We need the cover over the satellite module on the back of a small camera drone, 30,000 a year. It is in full view and must let satellite signals through.

Datum: on the deck's top face, on the centreline, at the hull's front edge; x sideways, y rearward, z up. The nose cap ends at y = -0.47 at the deck and -0.68 at the top, and the battery lid starts at y = 35.47 at the deck and 35.68 at the top; both rise to z = 12. At the deck the hull is 24.2 mm to each side in front and 26.2 at the rear. The arm shoulders rise 6.5 mm above the deck; their inner faces run from x = ±21.9 at y = 2.8 to ±23.6 at y = 37.8.

The module is centred at y = 17.3, is 22 mm square, and its 18 mm antenna reaches z = 9. The deck, 1.3 mm thick, has 2.3 mm holes at (±16, 5.8) and (±16, 29.3). The screws of the rear pair also hold the battery bay, whose 1.1 mm flange lies under the deck. Loads are handling, and the battery's spring catch, 8 mm wide, which slides over the middle of the panel's rear wall with about 6 N when the pack goes in or out; it is used outdoors in dry weather.

Signals have to pass, so the panel is plastic throughout. ABS moulds with a good visible face and is tough enough for handling.

The wall is 1.3 mm. With the top at 12 mm, like its neighbours, the inside is 10.7 mm above the deck and leaves 1.7 mm over the antenna. The rear wall bears the catch: even a strip of it only 8 mm wide, hanging 10.7 mm from the roof, sees 6 x 10.7 / (8 x 1.3² / 6) = 28 MPa, and ABS yields at about 40. The panel runs from y = 0 to 35.15 at its foot. The draft on it and its neighbours widens the seams upward: from 0.5 to 0.9 mm at the nose cap, and from 0.3 to 0.75 mm at the battery lid. The panel's skirt is notched round the shoulders with a gap of 0.2 mm at the deck and 0.4 mm at their tops, and the wall follows each notch, so the edge stays closed.

Four bosses stand over the deck's holes, 4 mm across at the foot, twice the screws' size, with blind pilots for 2 mm thread-forming screws driven from below. No screw shows on the back. Sink marks would, though, with plain roots: where the bosses join the 1.3 mm wall, their own walls are 1.3 mm thick too, and about 0.8 mm is usual behind a visible face. So a groove 0.4 mm deep and 1 mm wide runs round each boss's root in the panel's underside, and the pilot ends only 1.0 mm under the face. This leaves 0.97 mm of roof on average beside the root, and the largest ball that fits in there, where the plastic cools last, is about (0.65² + 0.97²) / 0.97 = 1.4 mm across. Behind a 0.8 mm wall it is (0.4² + 1.3²) / 1.3 = 1.4 mm as well; in a plain root it would be (0.65² + 1.3²) / 1.3 = 1.6 mm. Bosses, grooves and hollow all open downward, so a plain two-part mould without slides makes it. The gate goes on the front wall, which the nose cap hides. Inside corners between walls have a 0.6 mm radius.

The model, in build123d:

```python
"""Front panel, drawn in the whole drone's axes: the brief's datum lies at (0, -69.3, 56)."""

from collections import namedtuple
from functools import cache
from math import acos, cos, radians, sin, tan
from build123d import *

WALL, DRAFT = 1.3, 1
CORNER = 0.6
DECK = 56
TOP = 68
FRONT = -69.3
BATTERY_FRONT = -34
SEAM_GAP = 0.15  # each side of a seam
PLAN = [(24.2, FRONT), (25.5, -50), (26.4, -28), (26.9, 0), (27, 22), (27, 42), (26.8, 60), (26.3, 77),
        (25.5, 89), (24.2, 94), (21, 98.5), (16.4, 101.4), (11, 102.6), (0, 103)]  # half outline at the deck
PANEL_ROUND = (13.5, 82)
PILOT = 1.6
BOSS = 4
SINK_GROOVE = (6.2, 0.4)  # outside diameter and depth of the groove round a boss's root


def pair(x, y):
    return [(x, y), (-x, y)]


PANEL_SCREWS = pair(16, -63.5)
BAY_SCREWS = pair(16, -40) + pair(14, 82.5)  # the first pair holds the battery bay and this panel; the second lies behind the battery
SHOULDER_OUT, SHOULDER_HALF = 10, 10.5  # outer face, from the pivot
SHOULDER_ROOT = ((-15.6, 21), -13.9)  # its outboard corner and its inboard corner's reach, from the pivot
Arm = namedtuple("Arm", "end x y z inboard corner length drop step seat")
FRONT_ARM = Arm(end=-1, x=37.5, y=-45.5, z=40, inboard=(14, 11.8), corner=5, length=124, drop=3.8, step=-0.5, seat=9.7)


def post(at, d, root, tip, draft=DRAFT):
    """A boss or a cored hole along Z: d across at its tip, wider toward its root."""
    height = abs(tip - root)
    plane = Plane((*at, root), x_dir=(1, 0, 0), z_dir=(0, 0, 1 if tip > root else -1))
    return Solid.make_cone(d / 2 + height * tan(radians(draft)), d / 2, height, plane) if draft else Solid.make_cylinder(d / 2, height, plane)


def contour(corners, z, grow=0.0):
    """A closed outline through (x, y) or (x, y, radius), moved outward by grow."""
    area = sum(a[0] * b[1] - a[1] * b[0] for a, b in zip(corners, corners[1:] + corners[:1]))
    corners = corners if area > 0 else corners[::-1]
    points, turns = [Vector(c[0], c[1], z) for c in corners], []
    for k, corner in enumerate(corners):
        come, go = (points[k] - points[k - 1]).normalized(), (points[(k + 1) % len(points)] - points[k]).normalized()
        out = (come + go).normalized().cross(Vector(0, 0, 1))
        half = acos(max(-1, min(1, come.dot(go)))) / 2
        point = points[k] + out * (grow / cos(half))
        convex = 1 if come.cross(go).Z > 0 else -1
        r = max(corner[2] + convex * grow, 0.2) if len(corner) > 2 else 0
        turns.append((point - come * r * tan(half), point - out * convex * r * (1 / cos(half) - 1), point + go * r * tan(half)))
    edges = []
    for turn, following in zip(turns, turns[1:] + turns[:1]):
        if (turn[0] - turn[2]).length > 1e-6:
            edges.append(Edge.make_three_point_arc(*turn))
        edges.append(Edge.make_line(turn[2], following[0]))
    return Wire(edges)


def pad(corners, z0, z1, draft=DRAFT, grow=0.0):
    """An extrusion that has its outline at z0 and narrows toward z1; a negative draft widens it."""
    return Solid.make_loft([contour(corners, z0, grow), contour(corners, z1, grow - abs(z1 - z0) * tan(radians(draft)))], ruled=True)


def rect(x0, x1, y0, y1, *radius):
    return [(x0, y0, *radius), (x1, y0, *radius), (x1, y1, *radius), (x0, y1, *radius)]


def sharp(part, way):
    """The edges at the part's sharp outside (way 1) or inside (way -1) corners."""
    neighbours, edges = {}, ShapeList()
    for face in part.faces():
        for edge in face.edges():
            other, middle = neighbours.setdefault(edge, face), edge.position_at(0.5)
            if way * face.normal_at(middle).cross(other.normal_at(middle)).dot(edge.tangent_at(0.5)) > sin(radians(35)):
                edges.append(edge)
    return edges


def rounded(room, mouth, radius=CORNER):
    """A hollow with its corners rounded, but for those round its mouth, which is its top (-1) or its bottom (0)."""
    room = room.solids().sort_by(SortBy.VOLUME)[-1]
    rim = room.faces().sort_by(Axis.Z)[mouth].edges()
    return room.fillet(radius, [edge for edge in sharp(room, 1) if edge not in rim])


def both(*shapes):
    return [*shapes, *(s.mirror(Plane.YZ) for s in shapes)]


def stretches(points, run, breaks):
    """One smooth curve through the points, in stretches that meet at the breaks, closed by a straight line."""
    whole = Edge.make_spline(points, parameters=run)
    ways = [whole.tangent_at(point) for point in points]
    ends = [0, *breaks, len(points) - 1]
    curves = [Edge.make_spline(points[a:b + 1], [ways[a] * speed(points, run, a), ways[b] * speed(points, run, b)], parameters=run[a:b + 1], scale=False) for a, b in zip(ends, ends[1:])]
    return Wire([*curves, Edge.make_line(points[-1], points[0])])


def speed(points, run, k):
    a, b = max(k - 1, 0), min(k + 1, len(points) - 1)
    return ((points[k] - points[a]).length + (points[b] - points[k]).length) / (run[b] - run[a])


def waterline(z, inset, front=None):
    """The fuselage's outline at height z, set in by inset(y)."""
    points = [Vector(x, y) for x, y in PLAN] + [Vector(-x, y) for x, y in PLAN[-2::-1]]
    run = [0.0]
    for a, b in zip(points, points[1:]):
        run.append(run[-1] + (b - a).length)
    guide, moved = Edge.make_spline(points, parameters=run), []
    for point in points:
        way = guide.tangent_at(point)
        moved.append(Vector(point.X - way.Y * inset(point.Y), point.Y + way.X * inset(point.Y), z))
    for end in (moved[0], moved[-1]):
        end.Y = FRONT + inset(FRONT) if front is None else front
    return stretches(moved, run, (3, 8, 12, 14, 18, 23))


@cache
def back_skin(rounding, wall=0.0):
    """The rounded back, from the deck up."""
    width, last = rounding[0], radians(rounding[1])
    first = radians(5)
    height = (TOP - DECK) / (sin(last) - sin(first))
    lines = []
    for k in range(7):
        t = first + (last - first) * k / 6
        inset = width * (cos(first) - cos(t)) + wall * cos(t) ** 0.5
        z = DECK + height * (sin(t) - sin(first)) - wall * (0.1 + 0.9 * k / 6)
        lines.append(waterline(z, lambda y: inset, FRONT - 3))
    return Solid.make_loft(lines)


def back_part(y0, y1, rounding, wall=0.0):
    """The stretch of the back between two seams."""
    return back_skin(rounding, wall) & pad(rect(-40, 40, y0 + SEAM_GAP, y1 - SEAM_GAP), DECK - 1, TOP + 1, grow=-wall)


def on_shoulder(arm, corners):
    """From the right pivot's own axes (outward, toward the arm's sweep) to the product's."""
    return [(arm.x + c[0], arm.y + arm.end * c[1], *c[2:]) for c in corners]


def shoulder_outline(arm, root=None, *radius):
    ((u0, v0), u1), v1, outer = SHOULDER_ROOT, -arm.inboard[0], -arm.inboard[1]
    if root:  # the same edges, ended elsewhere; not used for this panel
        a, b = root[0] - WALL, root[1] - WALL
        v0, v1 = v0 + (SHOULDER_HALF - v0) * (a - u0) / (SHOULDER_OUT - u0), v1 + (outer - v1) * (b - u1) / (SHOULDER_OUT - u1)
        u0, u1 = a, b
    return on_shoulder(arm, [(u1, v1, *radius), (SHOULDER_OUT, outer, 3), (SHOULDER_OUT, SHOULDER_HALF, arm.corner), (u0, v0, *radius)])


def panel_skin(wall=0.0):
    """The front shoulders rise into notches in the panel's skirt."""
    (x0, y0), (x1, y1) = shoulder_outline(FRONT_ARM)[0], shoulder_outline(FRONT_ARM)[-1]
    notch = pad([(x0, y0), (x1, y1), (x1 + 8, y1 + 3), (x1 + 8, y0)], DECK - 1, TOP + 1, -0.6, SEAM_GAP + wall)
    return back_part(FRONT - SEAM_GAP, BATTERY_FRONT, PANEL_ROUND, wall).cut(*both(notch))


def make_cap(skin, room, places, foot, openings=()):
    with BuildPart() as cap:
        add(skin())
        add(room, mode=Mode.SUBTRACT)
        # grooves round the bosses' roots, and pilots that run on into the roof, keep sink marks off the face
        add([post(at, SINK_GROOVE[0], foot, TOP) & skin(WALL - SINK_GROOVE[1]) for at in places], mode=Mode.SUBTRACT)
        add([post(at, BOSS, TOP, foot, 0.5) & skin(WALL / 2) for at in places])
        add([post(at, PILOT - 0.1, foot - 1, TOP, 0.5) & skin(WALL * 0.8) for at in places], mode=Mode.SUBTRACT)
        if openings:
            add(openings, mode=Mode.SUBTRACT)
    return cap.part


@cache
def make_front_panel():
    return make_cap(panel_skin, rounded(panel_skin(WALL), 0), PANEL_SCREWS + BAY_SCREWS[:2], DECK)


result = make_front_panel()
```
